- Datum: centre of the damper's upper eye; distances run down its axis.
- Purpose: the oil cylinder of a small coil-over damper with 20 mm of stroke.
- Top cap: tapped M14 × 1, 5.8 deep, rim at 16; its ceiling at 8.5 squeezes a 10 × 1.5 O-ring on the cylinder's mouth.
- Bottom gland: tapped M10 × 1, 4.9 deep, mouth at 38.5, inner face at 45.
- Rod: 3 mm, sealed by two 3 × 1.5 O-rings above the gland.
- Piston: 9.9 diameter; the clip under it must land on the cylinder's floor at 34 in full droop.
- Spring: 17 outside, 14 inside, upper end at 18, up to 46 N.
- Must hold 1.4 ml of oil with some air above.
- Road grit outside. 80 a year.

The rod must run true to the cylinder or the piston will bind, so I turn the 10 mm bore and the rod's 3.1 mm guide in one chucking. The guide is 7.4 mm long, about two and a half rod diameters.

Bar of 6061-T6 cuts cleanly, takes fine threads and is anodised black against wear. The bore is 24.3 mm deep and holds 1.9 ml, enough for the oil and its air. The wall is 1.3 mm.

Below the guide a 5.6 mm counterbore, 3.6 mm deep, takes both rod seals. They stand 6 mm across when free, so it squeezes them, and the gland shuts them in.

Outside, a 16.6 mm collar between 16 and 18 does two jobs: the cap's rim bears on top and the spring beneath. A 13.8 mm step under it centres the spring. Each thread ends in a relief, so cap and gland run up to their seats.

CAD program (FreeCAD, mm):

```python
"""Shock body."""

import FreeCAD as App
import Part
from FreeCAD import Vector

EDGE = 0.3  # lead-in chamfer
SHOCK_D = 12.6
SHOCK_BORE = 10
SHOCK_COLLAR = 16.6
ROD_GUIDE = 3.1
SHOCK_MOUTH = -9.7
SHOCK_NECK = -16
SHOCK_SEAT = -18
SHOCK_FLOOR = -34
SHOCK_END = -45
CAP_THREAD = 14
GLAND_THREAD = 10
GLAND_MOUTH = -38.5
SEAL_BORE = 5.6
SEAL_DEPTH = 3.6
SPRING_WIRE, SPRING_D = 1.5, 17


def stepped(start, *steps, edge=EDGE, bore=False):
    """A turned profile as (diameter, z) from steps of (diameter, end); corners that face an end are chamfered."""
    sign, points, sizes = -1 if bore else 1, [], [d for d, _ in steps]
    for k, (d, end) in enumerate(steps):
        breaks = []
        for others in (sizes[:k], sizes[k + 1:]):
            rise = min([sign * (d - other) / 2 for other in others], default=2 * edge)
            breaks.append(round(min(edge, rise * 0.8, (end - start) / 3), 2) if rise > 0 and d else 0)
        points += [(d - sign * 2 * breaks[0], start), (d, start + breaks[0])] if breaks[0] else [(d, start)]
        points += [(d, end - breaks[1]), (d - sign * 2 * breaks[1], end)] if breaks[1] else [(d, end)]
        start = end
    return points


def turned(outside, inside):
    """Revolves a profile about z."""
    loop = [*outside, *reversed(inside), outside[0]]
    section = Part.Face(Part.makePolygon([Vector(d / 2, 0, z) for d, z in loop]))
    return section.revolve(Vector(0, 0, 0), Vector(0, 0, 1), 360)


CAP_THREAD_SPAN, GLAND_THREAD_SPAN = (SHOCK_NECK + 1.5, SHOCK_MOUTH - 0.8), (SHOCK_END + 1.7, GLAND_MOUTH - 0.3)
SHOCK_BODY_OUTSIDE = stepped(SHOCK_END, (GLAND_THREAD - 1.3, GLAND_THREAD_SPAN[0]), (GLAND_THREAD, GLAND_THREAD_SPAN[1]), (GLAND_THREAD - 1.4, GLAND_THREAD_SPAN[1] + 1.5),
                             (SHOCK_D, SHOCK_SEAT - 2), (SPRING_D - 2 * SPRING_WIRE - 0.2, SHOCK_SEAT), (SHOCK_COLLAR, SHOCK_NECK), (CAP_THREAD - 1.4, CAP_THREAD_SPAN[0]),
                             (CAP_THREAD, CAP_THREAD_SPAN[1]), (CAP_THREAD - 1.3, SHOCK_MOUTH))
SHOCK_BODY_INSIDE = stepped(SHOCK_END, (SEAL_BORE, SHOCK_END + SEAL_DEPTH), (ROD_GUIDE, SHOCK_FLOOR), (SHOCK_BORE, SHOCK_MOUTH), edge=0.2, bore=True)

result = turned(SHOCK_BODY_OUTSIDE, SHOCK_BODY_INSIDE)
Part.show(result)
```
